Laboratories lead tubes and cables into a reach-in CO2 incubator through a port in each side. This part lines the port through the insulated wall. Depths run inward from the outer face of the side panel.

- Bore 60.3 mm at the outer end, for tapered rubber stoppers that take about 23 N to pull out.
- The panel is 1.2 mm steel with a 68.3 mm hole, and four 3.2 mm pilot holes on an 82 mm circle.
- The chamber wall lies 52.5 to 53.5 mm in. Its silicone grommet has a thin lip of 60 mm bore, which must seal on this part.
- An air duct stands 88 mm in; keep 15 mm clear of it.
- 20 to 60 °C, condensation, daily wiping with 70% ethanol.
- 800 a year. Dedicated tooling is possible, within $40,000 for the whole cabinet.

A round lining with an exact bore, needed 800 times a year, suits one injection mould, in ABS. Its resistance to ethanol is still to be tested.

Bore and outside both have at least 0.55° of draft, arranged so that core and cavity draw off the inner end. The bore is therefore 60.3 mm where the stopper sits and 61.6 mm at the far end, while the outside shrinks from 66.3 to 65.0 mm.

The 96 mm flange, 3 mm thick, covers the panel's hole and carries four 5 mm screw holes. The 0.8 mm fillet behind it fits the 1 mm gap between sleeve and panel.

At 66.5 mm long, the sleeve ends 10 mm beyond the chamber wall. The grommet's lip thus rests on the long taper, clear of the lead-in. That lead-in narrows the last 5 mm to 63.2 mm, so the 60 mm lip stretches in two stages as the sleeve is pushed home.

CAD program (build123d, mm):

```python
"""Port sleeve. z runs inward from the flange's outer face, which stands 3 mm outside the panel's outer face."""

from math import radians, tan
from build123d import *

CUT = Mode.SUBTRACT
CLEAR = 5
WIDTH = 965
SIDE = WIDTH / 2
PORT_BORE = 60.3
PORT_OD = 66.3
PORT_FLANGE = 96
PORT_T = 3
PORT_PCD = 82
LINER_T = 1
LINER_X = 430


def ring(centre, d, count, start=0):
    return [centre * place for place in PolarLocations(d / 2, count, start).local_locations]


def holes(places, d, reach=10, within=Location()):
    with Locations(*[within.inverse() * p for p in places]):
        Cylinder(d / 2, 2 * reach, mode=CUT)


def turned(*profile):
    with BuildSketch(Plane.XZ) as half:
        Polygon(*profile, align=None)
    revolve(half.sketch, Axis.Z)


length, lead_in = SIDE + PORT_T - LINER_X + LINER_T + 10, 5
draft = length * tan(radians(0.55))
with BuildPart() as p:
    turned((PORT_BORE / 2, 0), (PORT_FLANGE / 2, 0), (PORT_FLANGE / 2, PORT_T), (PORT_OD / 2, PORT_T),
           (PORT_OD / 2 - draft, length - lead_in), (PORT_BORE / 2 + draft + 0.8, length), (PORT_BORE / 2 + draft, length))
    fillet(p.edges().filter_by(GeomType.CIRCLE).group_by(Axis.Z)[1].sort_by(SortBy.RADIUS)[0], 0.8)
    holes(ring(Pos(), PORT_PCD, 4), CLEAR)

result = p.part
```
